Please design the arm that joins the handle of a coffee mill to its upright shaft. Datum: the shaft axis, at the arm's underside.

- **Shaft end:** 8 mm across with two flats 5 mm apart. A hard washer, 13 mm across, lies under the arm, and an M8 cap nut, 13 mm across flats, clamps it from above with about 6.2 kN.
- **Handle:** turns on an upright pin 106 mm from the shaft. The pin has a 7 mm shoulder on the arm's top and a 5.3 mm tail, which is riveted from below and must end flush.
- **Swing:** nothing beyond 135 mm from the shaft.

In a jam the user pushes the handle 60 N sideways and leans on it with 40 N; the arm may not stay bent. It is in plain sight and handled daily in a kitchen. 10,000 a year.

Leaning on the handle bends the arm across its thin side, and the weakest place is the shaft hole. The arm is 16 mm wide and 3 mm thick; 10.9 mm of width remains there. Then 40 x 106 / 16.4 = 259 MPa from leaning and 60 x 106 / 124 = 51 MPa from pushing make about 310 MPa. Structural steel S355 yields at 355. The margin is modest, and a push high on the handle also twists the arm, so this is to be tested.

The 16 mm width also carries the cap nut's corners, 15 mm across. The hole follows the shaft's flats with 0.1 mm of play, so the flats drive the arm if the clamp slips.

At 106 mm a 5.5 mm hole takes the pin's tail. It is countersunk to 7.5 mm underneath, so the rivet ends flush. The arm runs 7 mm past it, for sound metal round the hole.

A flat bar with round ends is quick to stamp. The edges are rounded by 0.4 mm for the hand and for the chrome plating.

CAD program (CadQuery, mm):

```python
"""Crank arm."""

import cadquery as cq

BORE = 8
CRANK, ARM_W, ARM_T, ARM_END, ARM_EDGE = 106, 16, 3, 7, 0.4
PIN_TAIL = 5.3
PIN_SINK = 7.5
FLATS = 5
SLIP, FLATS_SLIP = 0.2, 0.1  # of a punched hole over what goes through it


def flats_hole():
    flats = cq.Workplane("XY").rect(ARM_W, FLATS + FLATS_SLIP).extrude(ARM_T)
    return cq.Workplane("XY").circle((BORE + FLATS_SLIP) / 2).extrude(ARM_T).intersect(flats)


hole, length = flats_hole(), ARM_W / 2 + CRANK + ARM_END
piece = (
    cq.Workplane("XY")
    .center((length - ARM_W) / 2, 0)
    .slot2D(length, ARM_W)
    .extrude(ARM_T)
    .faces("|Z")
    .edges()
    .fillet(ARM_EDGE)
    .cut(hole)
    .faces("<Z")
    .workplane(origin=(CRANK, 0, 0))
    .cskHole(PIN_TAIL + SLIP, PIN_SINK, 90)
)

result = piece
```
